A start button has to sit in the side of a machine's hollow aluminium foot, where nothing that brushes past may press it. The foot is 20 mm thick and has a 23 mm hole right through it, which cuts open the profile's hollows. The button has a 16 mm threaded neck, 10 mm long, a 19 mm bezel and a 15 mm knob that stands 4 mm above its seat. Behind, it is held by a ring nut of 19 mm diameter and 4.5 mm height, turned with a tube key. This part carries the button in the hole and takes a finger's push. Each machine has two, so the year's need is 200.

The part is a lined well with a web across it. It is turned from acetal, which is tough, presses into aluminium without scoring it and insulates. At 200 a year, turning needs no mould.

The web, 2.5 mm thick, sits 5 mm below the foot's face. The knob therefore ends 1 mm below that face and 2.5 mm below the 1.5 mm rim, where a flat object can't reach it. Web and nut take 7 mm of the neck's 10 mm thread.

Both wells are 20 mm wide, for the 19 mm bezel in front and the 19 mm nut behind. The body is 23.08 mm across, 0.08 mm larger than the hole, so it holds by its press fit. Its 19 mm length lines the cut hollows and stays within the foot. The 27 mm rim takes the finger's push. Chamfers of 0.6 mm ease the rim and start the press fit.

CAD program (CadQuery, mm):

```python
"""Button cup. It lines the hole in the foot rail, whose outer face is z = 0, and shrouds the start button."""

import cadquery as cq

LEAD = 0.3  # least lead-in chamfer
BUTTON_D = 16
BUTTON_PLAY = 0.3
CUP_D, CUP_BORE, CUP_L, CUP_PRESS = 23, 20, 19, 0.08
CUP_RIM_D, CUP_RIM, CUP_DEPTH, CUP_WEB = 27, 1.5, 5, 2.5

cup = (
    cq.Workplane("XY")
    .circle(CUP_RIM_D / 2)
    .extrude(CUP_RIM)
    .faces("<Z")
    .workplane()
    .circle((CUP_D + CUP_PRESS) / 2)
    .extrude(CUP_L)
    .faces("<Z")
    .edges()
    .chamfer(2 * LEAD)
)
cup = (
    cup.faces(">Z")
    .workplane()
    .cboreHole(BUTTON_D + BUTTON_PLAY, CUP_BORE, CUP_RIM + CUP_DEPTH)
    .faces("<Z")
    .workplane()
    .hole(CUP_BORE, CUP_L - CUP_DEPTH - CUP_WEB)
)
cup = cup.faces(">Z").edges().chamfer(2 * LEAD)

result = cup
```
